- Job: guide a slide-in battery into a small electric vehicle and hold it down and in place.
- Datum: middle of the battery's underside. It slides in toward +x.
- Battery: 320 long, 180 wide, 115 high, 8 kg. At its -x end an 80 wide ear rises to z 138. The ear's inner face is at x -157, with screw holes for M5 at y ±25, z 131.
- Below: a steel shelf, top at z 0, 200 wide, from x -226 to 165.
- In front: a doorway 192 wide, in a wall at x -230.
- Between battery and this part: a foam pad 40 x 100, 4.76 thick with 0.25 tape, centred at x 130, to be squeezed by 0.5.
- Above: a plate at z 140.
- Load: 2 g in any direction, 157 N.
- Dry, inside a closed box. 100 a year.

The battery has to find its way in blind, past a doorway wider than itself, and then sit without rattling. I bend one hoop from 1.9 mm mild steel, laser-cut, and weld it to the shelf, so that 157 N is a small load for it.

The sides stand 182 apart inside, 1 mm clear of the battery on each side. At the mouth they flare out by 6 mm at 30°. That makes the opening about 194 wide, so a battery that comes straight through the 192 doorway can't catch on an edge. The flares' edges lie 65 mm behind the doorway, though, and only 1.25 mm wider on each side: a battery that is askew by more than about 1° can meet one with its corner, and may have to be turned straight.

The top's underside lies 119.5 above the shelf: 115 of battery and 5.01 of pad and tape, less the 0.5 squeeze. A flange, 80 wide, turns up at the mouth behind the battery's ear and carries two M5 clinch nuts. It ends at 138.5, under the plate.

The top has a 200 x 100 opening and each side one of 240 x 75. The top's opening ends at x 100, so the pad keeps a whole strip to stick to.

The model, in CadQuery:

```python
"""Battery hoop. The battery's underside, z 0 in the brief, lies at z 126 here; x and y are the same."""

import math
import cadquery as cq

SHEET = 1.9
RELIEF = 2  # where a bend ends inside the blank
CLINCH = {4: (5.4, 7.9, 2), 5: (6.4, 8.7, 2), 6: (8.7, 11, 4)}  # self-clinching nut: hole, body, height
FOAM = 4.76
BATTERY = (320, 180, 115)
BATTERY_Z = 126
BATTERY_EAR = (80, 3, 264)
BATTERY_SCREW = (25, 257)
HOOP_PLAY = 1
HOOP_FLARE = 6
HOOP_FLARE_ANGLE = 30
PAD, PAD_X, PAD_SQUEEZE, TAPE_T = (40, 100), 130, 0.5, 0.25
HOOP_X, HOOP_Z = BATTERY_EAR[1] - BATTERY[0] / 2, BATTERY_Z + BATTERY[2] + TAPE_T + FOAM - PAD_SQUEEZE + SHEET
SIDES = (1, -1)

BATTERY_SCREWS = [(s * BATTERY_SCREW[0], BATTERY_SCREW[1]) for s in SIDES]

y, end, (wide, _, top) = BATTERY[1] / 2 + HOOP_PLAY + SHEET, BATTERY[0] / 2, BATTERY_EAR
mouth, low, high = HOOP_X + 2 * SHEET, BATTERY_Z + RELIEF, HOOP_Z - 4 * SHEET
angle = math.radians(HOOP_FLARE_ANGLE)
tip = mouth - HOOP_FLARE / math.tan(angle)  # the flares are wider than the doorway
start = mouth + SHEET * math.tan(angle / 2)  # where the sides end and the flares' bends begin


def arch(half_width, height, radius):
    """A block as long as the sides, standing at the battery's underside, with its upper edges rounded."""
    return (
        cq.Workplane("XY", origin=(start, 0, BATTERY_Z))
        .box(end - start, 2 * half_width, height, centered=(False, True, False))
        .edges("|X and >Z")
        .fillet(radius)
    )


# top and sides
height = HOOP_Z - BATTERY_Z
hoop = arch(y, height, 2 * SHEET).cut(arch(y - SHEET, height - SHEET, SHEET))
lip = cq.Workplane("XY", origin=(mouth, 0, HOOP_Z - SHEET)).box(
    start - mouth, 2 * (y - 2 * SHEET), SHEET, centered=(False, True, False)
)

# flange for the battery's ear
flange = (
    cq.Workplane("XZ")
    .moveTo(HOOP_X + SHEET, top + 0.5)
    .lineTo(HOOP_X + SHEET, HOOP_Z + SHEET)
    .tangentArcPoint((mouth, HOOP_Z), relative=False)
    .lineTo(start, HOOP_Z)
    .lineTo(start, HOOP_Z - SHEET)
    .lineTo(mouth, HOOP_Z - SHEET)
    .tangentArcPoint((HOOP_X, HOOP_Z + SHEET), relative=False)
    .lineTo(HOOP_X, top + 0.5)
    .close()
    .extrude(wide / 2, both=True)
)

# flares
nx, ny = math.sin(angle), math.cos(angle)
flare = (
    cq.Workplane("XY", origin=(0, 0, low))
    .moveTo(start + SHEET, y)
    .lineTo(start, y)
    .tangentArcPoint((start - SHEET * nx, y + SHEET - SHEET * ny), relative=False)
    .lineTo(tip, y + HOOP_FLARE)
    .lineTo(tip - SHEET * nx, y + HOOP_FLARE - SHEET * ny)
    .lineTo(start - 2 * SHEET * nx, y + SHEET - 2 * SHEET * ny)
    .tangentArcPoint((start, y - SHEET), relative=False)
    .lineTo(start + SHEET, y - SHEET)
    .close()
    .extrude(high - low)
)
hoop = hoop.union(lip).union(flange).union(flare).union(flare.mirror("XZ"))

# windows in the top and the sides
top_window = (
    cq.Workplane("XY", origin=(0, 0, HOOP_Z))
    .box(2 * PAD_X - PAD[0] - 20, BATTERY[1] - 80, 4 * SHEET)
    .edges("|Z")
    .fillet(20)
)
side_window = (
    cq.Workplane("XY", origin=(0, 0, (BATTERY_Z + HOOP_Z) / 2))
    .box(BATTERY[0] - 80, 2 * (y + SHEET), BATTERY[2] - 40)
    .edges("|Y")
    .fillet(20)
)

# clinch nut holes
holes = (
    cq.Workplane("YZ", origin=(HOOP_X - SHEET, 0, 0))
    .pushPoints(BATTERY_SCREWS)
    .circle(CLINCH[5][0] / 2)
    .extrude(3 * SHEET)
)

result = hoop.cut(top_window).cut(side_window).cut(holes)
```
